The round rear base of a rover's camera, 110 mm across with four M5 threads on the axes of an 84 mm circle, has to be joined to the face of a slotted bar, 20 mm high, that runs level behind it with its centre line 17 mm below the base's centre. The camera's cables leave the base above the bar, centred 15 mm over the base's centre, and need a 20 mm way. A snagged branch can twist the joint in its own plane with 8 N m, the camera weighs 1.7 kg and has a second support further forward, and 50 joints are made a year, for use outdoors.

Base and bar face each other, so a flat plate between them is enough. I cut it by laser from 3 mm 5052-H32 aluminium, which stands the weather bare after tumbling.

A disc of 106 mm sits just inside the base's edge. Across it, 17 mm below centre, runs a band as high as the bar, with rounded ends and a 5.5 mm hole at 66 mm to each side. There the screws reach the bar's slot clear of the base. At 132 mm apart, they take the 8 N m with about 60 N each.

The base's own screws have their heads on the bar's side. The two level with the centre pass just above the bar and the lowest one passes below it, so the plate lies flat. A 20 mm hole above the bar lets the cables through.

CAD program (CadQuery, mm):

```python
"""Camera plate."""

import cadquery as cq

BAR = 20
MID_TOP = 452
DRUM_Z = 459
DRUM_D = 110
DRUM_PCD = 84
CAMERA_PLATE_T, CAMERA_EAR = 3, 66
CLEAR = {3: 3.4, 4: 4.5, 5: 5.5, 6: 6.6}
SIDES = (1, -1)

CAMERA_EARS = [(s * CAMERA_EAR, MID_TOP - BAR / 2 - DRUM_Z) for s in SIDES]

ears = (
    cq.Workplane("XY")
    .center(0, CAMERA_EARS[0][1])
    .slot2D(2 * CAMERA_EAR + BAR, BAR)
    .extrude(CAMERA_PLATE_T)
)

plate = (
    cq.Workplane("XY")
    .circle(DRUM_D / 2 - 2)
    .extrude(CAMERA_PLATE_T)
    .union(ears)
    .faces(">Z")
    .workplane(origin=(0, 0, 0))
    .pushPoints([(0, 15)])
    .hole(2 * 10)
    .polarArray(DRUM_PCD / 2, 0, 360, 4)
    .hole(CLEAR[5])
    .pushPoints(CAMERA_EARS)
    .hole(CLEAR[5])
)

result = plate
```
